At the tip of each drone arm is a position lamp. Design its clear cover, which also holds the lamp's circuit board against the end of the motor pod.

From the pod's end face, on the arm's axis: the board is a disc 53 mm across and 1.6 mm thick, lying on the face, with white LEDs on its outer side. M3 threads 8.5 mm deep are in the face at (±16, ±16), and the board has holes to match. The face is 54 x 56 mm, with a 40 mm bore for the arm's tube in its middle, and a 0.6 mm gap between the pod's two halves runs across it. Power is 12 V, 0.2 A, so there is little heat.

When the arm is folded the lamp points straight down, and the pod's face is then 39 mm above the floor. The cover will meet kerbs and van floors, as well as rain and sun. It should show light to the front and to the sides. 480 a year.

The cover has to be clear and take knocks, so it is polycarbonate. It must be a UV-stabilised grade, as the plain one yellows and turns brittle in the sun. At 480 a year a simple two-part mould makes sense, parted and gated at the rim, where the gate mark is out of the light.

It is a dome 57 mm across and 20.7 mm high. With the board's coating it stands 0.4 mm off the face, which leaves 18 mm to the floor with the arm folded. The rounded shape sends light sideways as well as forward. The wall is 3.2 mm between the 16 flutes round its outside.

A recess 1.3 mm deep and 0.4 mm wider than the board centres it. Four bosses inside the dome press the board on the pod. In a recess just as deep as the board is thick, the rim would meet the face at the same time, and a board 10% thin would lie 0.16 mm loose. At 1.3 mm the bosses bear first, and even over such a board, uncoated, the rim stays 0.14 mm off the face. The M3 heads sit 5.4 mm above the face, at the bottom of wells, so a knock lands on plastic and not on a screw. Wells and bosses are tapered to leave the mould. A 12 mm screw then reaches 6.6 mm into the pod.

Rain is let out again, not kept out. The rim has no seal and the gap between the pod's halves runs under it, so water gets in, and with the arm folded a closed dome would hang like a cup and keep it. A 5 mm drain hole goes through its middle, which is then the lowest point. With the arm out the lowest point is at the rim, where a notch 5 mm wide and 4 mm high drains it; the cover is fitted with this notch down. The board still gets wet, so a clear protective coating, 0.05 mm thick on both sides, is asked of its designer. It must be cured before the cover goes on, as solvents can crack polycarbonate.

The model, in FreeCAD:

```python
"""Lamp lens."""

import math
import FreeCAD as App
import Part
from FreeCAD import Vector

CLEAR = {2: 2.4, 3: 3.4, 4: 4.5, 6: 6.6}  # clearance holes
LAMP_D, LAMP_L, LAMP_SKIRT, LAMP_WALL, LAMP_FLUTES, LAMP_SCREW, LAMP_SEAT, LAMP_BOSS = 57, 21, 10, 3.2, 16, 16, 5, 9.6
LAMP_BOARD_D = 53
LAMP_BOARD_T = 1.6
LAMP_RECESS = LAMP_BOARD_T - 0.3  # the bosses press on the thinnest board before the rim lands
LAMP_DRAIN = 5
BOTH = (1, -1)


def corners(x, y):
    return [(i * x, k * y) for i in BOTH for k in BOTH]


def hole(at, d, depth):
    return Part.makeCylinder(d / 2, depth, at)


def rounded(before, corner, after, radius):
    """The start, middle and end of the arc that rounds a corner."""
    u = (before - corner).normalize()
    v = (after - corner).normalize()
    half = u.getAngle(v) / 2
    inward = (u + v).normalize()
    reach = radius / math.tan(half)
    middle = corner + inward * (radius / math.sin(half) - radius)
    return corner + u * reach, middle, corner + v * reach


def lamp_dome(wall):
    r = LAMP_D / 2 - wall
    knees = [Vector(r - 1, 0, LAMP_SKIRT - wall / 4), Vector(r - 7 + wall / 2, 0, LAMP_L - 3 - wall)]
    centre, rim, top = Vector(0, 0, 0), Vector(r, 0, 0), Vector(0, 0, LAMP_L - wall)
    lower = rounded(rim, knees[0], knees[1], 9 - wall)
    upper = rounded(knees[0], knees[1], top, 9 - wall)
    half = Part.Wire([
        Part.LineSegment(centre, rim).toShape(),
        Part.LineSegment(rim, lower[0]).toShape(),
        Part.Arc(*lower).toShape(),
        Part.LineSegment(lower[2], upper[0]).toShape(),
        Part.Arc(*upper).toShape(),
        Part.LineSegment(upper[2], top).toShape(),
        Part.LineSegment(top, centre).toShape(),
    ])
    return Part.Face(half).revolve(Vector(0, 0, 0), Vector(0, 0, 1), 360)


def lamp_room():
    """The hollow of the lens, with the board's seat and without the screws' bosses."""
    bosses = [
        Part.makeCone(LAMP_BOSS / 2, LAMP_BOSS / 2 + 0.6, LAMP_L, Vector(x, y, 0))
        for x, y in corners(LAMP_SCREW, LAMP_SCREW)
    ]
    room = lamp_dome(LAMP_WALL).cut(bosses)
    return room.fuse(Part.makeCylinder(LAMP_BOARD_D / 2 + 0.2, LAMP_RECESS)).removeSplitter()


lens = lamp_dome(0).cut(lamp_room())
for i in range(LAMP_FLUTES):
    angle = math.radians((i + 0.5) * 360 / LAMP_FLUTES)
    r = LAMP_D / 2 + 1.7
    lens = lens.cut(Part.makeCone(3.2, 4, LAMP_L, Vector(r * math.cos(angle), r * math.sin(angle), LAMP_SEAT - 1)))
for x, y in corners(LAMP_SCREW, LAMP_SCREW):
    lens = lens.cut(hole(Vector(x, y, 0), CLEAR[3], LAMP_L))
    lens = lens.cut(Part.makeCone(3.05, 3.5, LAMP_L, Vector(x, y, LAMP_SEAT)))
lens = lens.cut(hole(Vector(0, 0, 0), LAMP_DRAIN, LAMP_L + 1))  # drains the dome with the arm folded
lens = lens.cut(
    Part.makeBox(LAMP_DRAIN, 10, LAMP_SEAT - 1, Vector(-LAMP_DRAIN / 2, -LAMP_D / 2 - 5, 0))
)  # and with the arm out; this side is fitted down

result = lens.removeSplitter()
Part.show(result)
```
